Design the metal neck between a faucet handle's hub and its white grip. Dimensions run outward from the hub's flat seat, which is 9.2 mm across with an M6 hole in it.

A rod passes through the neck and clamps it to the seat. The rod's body is 7.94 mm across and ends in a shoulder; the M6 end beyond the shoulder is 14.3 mm long and must enter the hub by 7 mm. The body needs side support in the neck, since it carries the lever's bending.

The grip's end face, 15.6 mm across, lies at 10.6 mm. It has a recess 12.4 mm across and 2.7 mm deep. A soft washer, 12 mm outside, 8.2 mm inside and 1 mm thick, lies on the recess floor and must be backed by the neck. The grip's end face must touch no metal.

Worst load: 100 N across the lever, 72 mm from the seat. 40,000 a year, in a wet room.

The neck is a clamped spacer that widens from hub to grip. All of it is round, so it is turned from CW617N brass on automatic lathes.

The rod's shoulder must sit 14.3 − 7 = 7.3 mm from the seat. From there an 8 mm socket, 5 mm deep, holds the rod's body with 0.03 mm a side, so bending passes into the neck.

The foot is 9 mm across, to sit inside the hub's flat, with a 6.1 mm hole for the M6 end. This is the weakest section: 7,200 N·mm / 56.5 mm³ = 127 MPa at 100 N, and the clamping load adds to it, so it needs a load test.

A hollow curve of 7.6 mm radius opens to a 15.4 mm cup that nearly matches the grip. The cup's face is at 10.3 mm, 0.3 mm short of the grip. A 12 mm spigot, 2 mm long, enters the recess and backs the whole washer.

CAD program (FreeCAD, mm):

```python
"""Lever neck."""

import math

import FreeCAD as App
import Part
from FreeCAD import Vector

HUB_FLAT = 10
NECK_D = 9
CUP_D = 15.4
GRIP_FROM = 20.3
NECK_HOLE = 6.1
NECK_SOCKET_D = 8
NECK_SOCKET = 5
SPIGOT_D = 12
SPIGOT_L = 2
FLARE_R = 7.6

r, cup, top = NECK_D / 2, CUP_D / 2, GRIP_FROM - HUB_FLAT

# The flare curves in towards the axis
start, end = Vector(r, 0, 2), Vector(cup, 0, top - 2.3)
chord = end - start
sag = FLARE_R - math.sqrt(FLARE_R**2 - (chord.Length / 2) ** 2)
mid = (start + end) * 0.5 + Vector(-chord.z, 0, chord.x) * (sag / chord.Length)

profile = Part.Wire(
    [
        Part.makePolygon([Vector(0, 0, 0), Vector(r, 0, 0), start]).Edges[0],
        Part.LineSegment(Vector(r, 0, 0), start).toShape(),
        Part.Arc(start, mid, end).toShape(),
        Part.LineSegment(end, Vector(cup, 0, top)).toShape(),
        Part.LineSegment(Vector(cup, 0, top), Vector(0, 0, top)).toShape(),
        Part.LineSegment(Vector(0, 0, top), Vector(0, 0, 0)).toShape(),
    ]
)
neck = Part.Face(profile).revolve(Vector(0, 0, 0), Vector(0, 0, 1), 360)
neck = neck.fuse(Part.makeCylinder(SPIGOT_D / 2, SPIGOT_L, Vector(0, 0, top)))

height = top + SPIGOT_L
neck = neck.cut(Part.makeCylinder(NECK_HOLE / 2, height + 2, Vector(0, 0, -1)))
neck = neck.cut(
    Part.makeCylinder(
        NECK_SOCKET_D / 2, NECK_SOCKET + 1, Vector(0, 0, height - NECK_SOCKET)
    )
)

result = neck.removeSplitter()
Part.show(result)
```
